The core of a display insect's hind leg is a square steel tube, 50 × 50 mm with a 2 mm wall and 5 mm outer corners. Both of its ends are open. An 8 mm hole in its underside vents it into the hollow shin tube, which is welded on over the hole once the ends are closed. Liquid foam is later poured round the tube in a mould, and must not run inside; afterwards, damp must stay out as well. Design the closure. Take the tube's end face as datum. Nothing may stand out beyond the tube's sides, because the foam is thin there, and at most 8 mm beyond its end. It carries no load except the rising foam's light pressure. 48 a year.

All this part has to do is seal, so it is a flat plate welded over the tube's end. A plug inside the tube would have to fit a bore that varies with the stock and its seam; a plate on the end doesn't care.

It is laser-cut from 4.76 mm mild steel plate. That stays within the 8 mm allowed beyond the end, and has enough body to take the weld beside a 2 mm wall without burning away.

The outline is the tube's own: 50 × 50 mm with 5 mm corners. The edges lie flush, so the welder lines the plate up by touch and runs one seam all round. The bead is then ground flush with the tube's sides, and nothing sticks out into the thin foam. The plate has no holes, since any hole would let foam in. The air that the welding heats leaves by the hole in the tube's underside, so it doesn't blow through the last of the seam. Its two faces are alike, so it can't be fitted the wrong way round. It is painted with the tube after welding.

The part in OpenSCAD (millimetres):

```openscad
// Thigh cap.

$fn = 96;

TUBE_CORNER = 5;
PLATE = 4.76;
THIGH_TUBE = 50;

linear_extrude(PLATE)
    offset(r = TUBE_CORNER)
        square(THIGH_TUBE - 2 * TUBE_CORNER, center = true);
```
